Screws leave a hopper on a slow belt, through a mouth in its front panel. The operator sets how thick a layer gets out, by hand and without tools. This part does the metering.

Datum: an M4 stud that stands out of the panel's flat front, above the middle of the mouth. A wing nut goes on it.

- The mouth is 56 wide. Its top edge is 18 below the stud, and it is open downward.
- The belt's surface is 58.8 below the stud.
- The opening over the belt must range from about 17 to 29 mm.
- A rubber curtain, 61 wide, hangs from this part on two M3 screws, 36 below the stud and 20 to each side.
- A shelf for the lid overhangs the front, its underside 30.5 above the stud.
- The heap pushes outward with about 3 N. M3 x 8 screws rub past.
- 200 a year.

With 3 N behind it, a flat slide pinched by the wing nut is enough. It is 1.5 sheet of stainless 304, laser-cut, with one bend.

The plate is 61 wide and laps the mouth by 2.5 on each side. Its lower edge is 42 below the stud at the lowest setting, which leaves 16.8 over the belt. A slot, 4.3 wide and 16 long, runs on the 4 mm stud and gives 12 of travel, so both ends of the range are stops and need no marks. Raised fully, the plate still overlaps the mouth's top edge by 12.

The top is folded forward as a grip, 24 deep. It is as high as the shelf allows: raised, it stays 0.5 below it.

The curtain's two 3.4 holes sit close to the lower edge, so the rubber hangs free below the steel. Tumbling takes the burr off the edges that fingers and screws meet.

CAD program (build123d, mm):

```python
"""Gate, at its lowest setting. x points forward and z up; the stud's axis is at y = 0, z = 98, and the panel's front at x = 258.5."""

import math
from build123d import *

UP = (0, 0, 1)
RIGHT = (1, 0, 0)
LEFT = (-1, 0, 0)
HIGH = (Align.CENTER, Align.CENTER, Align.MAX)
SIDES = (-1, 1)
CUT = Mode.SUBTRACT


def sin(degrees):
    return math.sin(math.radians(degrees))


def cos(degrees):
    return math.cos(math.radians(degrees))


def about(width, middle=0):
    return middle - width / 2, middle + width / 2


def rectangle(xs, ys, radius=0):
    return [(x, y, radius) if radius else (x, y) for x, y in ((xs[0], ys[0]), (xs[1], ys[0]), (xs[1], ys[1]), (xs[0], ys[1]))]


def seat(x, y, z, out=UP, along=None):
    """Where a screw or fitting bears: its z points out of the work, its x along a slot."""
    return Location(Plane((x, y, z), x_dir=along, z_dir=out))


CLEAR = {3: 3.4, 4: 4.5, 5: 5.5, 6: 6.6, 8: 9, 10: 11, 12: 13.5}
SHEET = 1.5  # stainless sheet of gate and panel; the bend's inner radius is one thickness
PANEL_X = 257
GATE_W = 61
GATE_Z = (56, 113)
GATE_LIFT = 12
GATE_STUD = seat(PANEL_X, 0, 98, RIGHT, UP)
CURTAIN_SCREWS = [seat(PANEL_X + SHEET, s * 20, 62, LEFT) for s in SIDES]


def outline(plane, points):
    """A closed sketch through (x, y) or (x, y, corner radius)."""
    with BuildSketch(plane, mode=Mode.PRIVATE) as sketch:
        Polygon(*[point[:2] for point in points], align=None)
        for x, y, radius in (point for point in points if len(point) == 3):
            fillet(sketch.vertices().sort_by_distance((x, y, 0))[0], radius)
    return sketch.sketch


def prism(plane, points, height, mode=Mode.ADD):
    extrude(outline(plane, points), amount=height, dir=plane.z_dir, mode=mode)


def drill(seats, d, depth, mode=CUT):
    with Locations(*seats):
        Cylinder(d / 2, depth, align=HIGH, mode=mode)


def flange(sheet, start, end, angle, leg, t=SHEET):
    """Folds a leg up from the edge start-end of a sheet that lies to the right of it. leg: a length, or an outline along and off the bend."""
    a, b = sheet.from_local_coords(start), sheet.from_local_coords(end)
    edge, length = Plane(a, x_dir=b - a, z_dir=sheet.z_dir), (b - a).length
    centre = a + edge.z_dir * 2 * t
    revolve(outline(Plane(a, x_dir=edge.x_dir, z_dir=-edge.y_dir), rectangle((0, length), (0, t))), Axis(centre, edge.x_dir), angle)
    normal = edge.z_dir * cos(angle) - edge.y_dir * sin(angle)
    folded = Plane(centre - normal * 2 * t, x_dir=edge.x_dir, z_dir=normal)
    prism(folded, leg if isinstance(leg, list) else rectangle((0, length), (0, leg)), t)
    return folded


face, stud = Plane.YZ.offset(PANEL_X + SHEET), GATE_STUD.position.Z
with BuildPart() as gate:
    prism(face, rectangle(about(GATE_W), GATE_Z), SHEET)
    flange(face, (-GATE_W / 2, GATE_Z[1]), (GATE_W / 2, GATE_Z[1]), 90, 21)
    prism(face, rectangle(about(4.3), (stud - GATE_LIFT - 2, stud + 2), 2), SHEET, CUT)
    drill(CURTAIN_SCREWS, CLEAR[3], SHEET)

result = gate.part
```
